A round aluminium lid, 102 mm across, closes an 81 mm opening in the top of a robot's turntable, and this seal lies under it in a 104 mm recess. Five M4 screws hold the lid on a 92 mm circle at 60° steps, the sixth place being empty, and at the end of the arm's travel a buffer presses the lid down with up to 4.9 kN. The joint is hosed down and opened now and then for wiring, and 800 seals are needed a year.

The seal also passes the buffer's force to the casting, so it must be broad rather than a thin cord. A flat ring, 102 mm outside and 83 mm inside, has about 2,700 mm² of rubber. That keeps the mean pressure at 4.9 kN near 1.8 MPa.

It is cut from 1 mm NBR on a steel-rule die and squeezed to 0.8 mm by the screws. Small lobes on the inner edge leave 3.4 mm of rubber between each 4.2 mm hole and the opening.

The ring has six holes although the lid has five screws. With equal spacing it fits in any of six positions, so a fitter can't lay it in wrongly. The spare hole is shut in between lid and seat.

CAD program (build123d, mm):

```python
"""Lid gasket."""

import math
from collections import namedtuple
from build123d import *

DRAFT = 1.2
SLOPE = math.tan(math.radians(DRAFT))
LEAD = 0.5
GASKET = 1
SCRIBE = 1  # depth of a V-groove
PITCH = {3: 0.5, 4: 0.7, 5: 0.8, 6: 1, 8: 1.25, 12: 1, 25: 1.5}
Bolts = namedtuple("Bolts", "circle count m start", defaults=(0,))
LID = 102
LID_OPENING = 81
LID_BOLTS = Bolts(92, 6, 4)


def polar(radius, angle, centre=(0, 0)):
    return centre[0] + radius * math.cos(math.radians(angle)), centre[1] + radius * math.sin(math.radians(angle))


def ring(bolts, centre=(0, 0)):
    return [polar(bolts.circle / 2, bolts.start + k * 360 / bolts.count, centre) for k in range(bolts.count)]


def band(circles, inset=0.0):
    """The face inside a band laid anticlockwise round circles (u, v, radius); a negative radius is a hollow."""
    rounds = [(Vector(u, v), r - inset) for u, v, r in circles]
    pairs = list(zip(rounds, rounds[1:] + rounds[:1]))
    normals = [(b - a).normalized().rotate(Axis.Z, math.degrees(math.asin((ra - rb) / (b - a).length)) - 90) for (a, ra), (b, rb) in pairs]
    edges = []
    for k, ((a, ra), (b, rb)) in enumerate(pairs):
        come, go = normals[k - 1], normals[k]
        turn = math.degrees(math.atan2(come.cross(go).Z, come.dot(go))) % math.copysign(360, ra)
        edges.append(Edge.make_three_point_arc(a + come * ra, a + come.rotate(Axis.Z, turn / 2) * ra, a + go * ra))
        edges.append(Edge.make_line(a + go * ra, b + go * rb))
    return Face(Wire(edges))


def slab(circles, side, height, inset=0.0, slope=SLOPE):
    """An outline raised from a side, with draft."""
    return Solid.make_loft([side.lifted(h).plane * band(circles, inset + abs(h) * slope).outer_wire() for h in (0, height)], ruled=True)


def raised(outline, side, height, mode=Mode.ADD):
    extrude(side.plane * outline, height, dir=side.plane.z_dir * side.way, mode=mode)


def spun(points):
    """A solid of revolution about Z through (diameter, z) points."""
    return Solid.revolve(Face(Wire.make_polygon([(d / 2, 0, z) for d, z in points])), 360, Axis.Z)


Bore = namedtuple("Bore", "name side point d depth cored fit", defaults=(0, False))
Pocket = namedtuple("Pocket", "name side outline depth")
Facing = namedtuple("Facing", "name side outline depth")
Drilled = namedtuple("Drilled", "name side points d depth")
Sunk = namedtuple("Sunk", "name side points d depth")
Tapped = namedtuple("Tapped", "name side points m depth through", defaults=(False,))
Undercut = namedtuple("Undercut", "name side point d depth")  # a seat behind a narrower bore; it goes down from its shoulder
Scribed = namedtuple("Scribed", "name side lines")


def pilot_hole(cut):
    """Diameter and depth of the drill before a tap or reamer."""
    return (round(cut.m - PITCH[cut.m], 1), cut.depth + 3 * PITCH[cut.m]) if isinstance(cut, Tapped) else (round(cut.d - 0.2, 1), cut.depth + 1)


def machine(cuts):
    """Takes the listed features out of the part that is being built."""
    for cut in cuts:
        if isinstance(cut, (Pocket, Facing)):
            raised(cut.outline, cut.side, cut.depth, Mode.SUBTRACT)
            continue
        if isinstance(cut, Scribed):
            add([slab([(*end, 2 * SCRIBE + 0.02) for end in line], cut.side.lifted(SCRIBE), -2 * SCRIBE, slope=1) for line in cut.lines], mode=Mode.SUBTRACT)
            continue
        d = cut.m if isinstance(cut, Tapped) else cut.d
        if isinstance(cut, Bore) and cut.fit:
            tool = spun([(0, 0), (d, 0), (d, cut.depth - LEAD), (d + 2 * LEAD, cut.depth), (0, cut.depth)])
        elif isinstance(cut, (Bore, Sunk)):
            tool = spun([(0, 0), (d, 0), (d, cut.depth), (0, cut.depth)])
        elif isinstance(cut, (Drilled, Undercut)) or cut.through:
            tool = spun([(0, 0), (d, 0), (d, -cut.depth), (0, -cut.depth)])
        else:
            drill, deep = pilot_hole(cut)
            tool = spun([(0, 0), (d, 0), (d, -cut.depth), (drill, -cut.depth), (drill, -deep), (0, -deep - drill / 2 * math.tan(math.radians(20)))])
        add([at * tool for at in cut.side.each([cut.point] if isinstance(cut, (Bore, Undercut)) else cut.points)], mode=Mode.SUBTRACT)


def disc(across, bore=0, centre=(0, 0)):
    return Pos(*centre) * Face(Wire.make_circle(across / 2), [Wire.make_circle(bore / 2)] if bore else [])


def flat_piece(outline, thickness, holes=(), cutouts=(), cuts=()):
    """A blank with cut holes (points, diameter), cut-outs, and machined features."""
    with BuildPart() as part:
        with BuildSketch():
            add(outline)
            for points, across in holes:
                with Locations(*points):
                    Circle(across / 2, mode=Mode.SUBTRACT)
            for cutout in cutouts:
                add(cutout, mode=Mode.SUBTRACT)
        extrude(amount=thickness)
        machine(cuts)
    return part.part


outside = disc(LID)
inside = disc(LID_OPENING + 2)
points = ring(LID_BOLTS)
m = 4

with BuildSketch() as opening:
    add(inside)
    with Locations(*points):
        Circle(m / 2 + 3.5, mode=Mode.SUBTRACT)

result = flat_piece(outside, GASKET, [(points, m + 0.2)], [opening.sketch])
```
